Six power transistors on a robot joint's drive board give off 0.2 W each and have to pass that heat to the aluminium cover above them. The part wanted fills the space between.

- Transistors: 6 × 5 mm, tops level, in two columns 7.4 mm apart and three rows 7.5 mm apart. The field measures 13.4 × 20 mm.
- Cover: a flat floor parallel to the tops, 4.5 mm above them.
- The cover is closed by hand with four M2 screws and must not bend the board.
- A power connector stands 4 mm beyond one short end of the field.
- It must insulate, since the cover is metal and can be touched.
- It should stay on the cover while that is fitted.
- 1,000 a year, with no money for a mould.

Both faces are flat and only the gap between them can vary, so a soft, heat-filled silicone sheet does the job. It insulates, and its own tack holds it to the cover during fitting. A steel-rule die cuts it, which needs no mould.

The sheet is 5.5 mm thick and is squeezed to 4.5 mm. That 18% keeps it touching all six transistors without a hard push on the board.

The outline is 14 × 21 mm. It overlaps the field by 0.3 mm at the sides and 0.5 mm at the ends, and stays clear of the connector. The corners are rounded to 1.5 mm.

With a grade of 3 W/m K, the resistance over the transistors' 180 mm² is 0.0045 / (3 × 0.00018) = 8.3 K/W. The six give 1.2 W, so the pad costs about 10 K.

The part in CadQuery (millimetres):

```python
"""Gap pad."""

import cadquery as cq

PAD_L, PAD_W, PAD_T, PAD_R = 21, 14, 5.5, 1.5  # squeezed to 4.5

result = (
    cq.Workplane("XY")
    .rect(PAD_W, PAD_L)
    .extrude(PAD_T)
    .edges("|Z")
    .fillet(PAD_R)
)
```
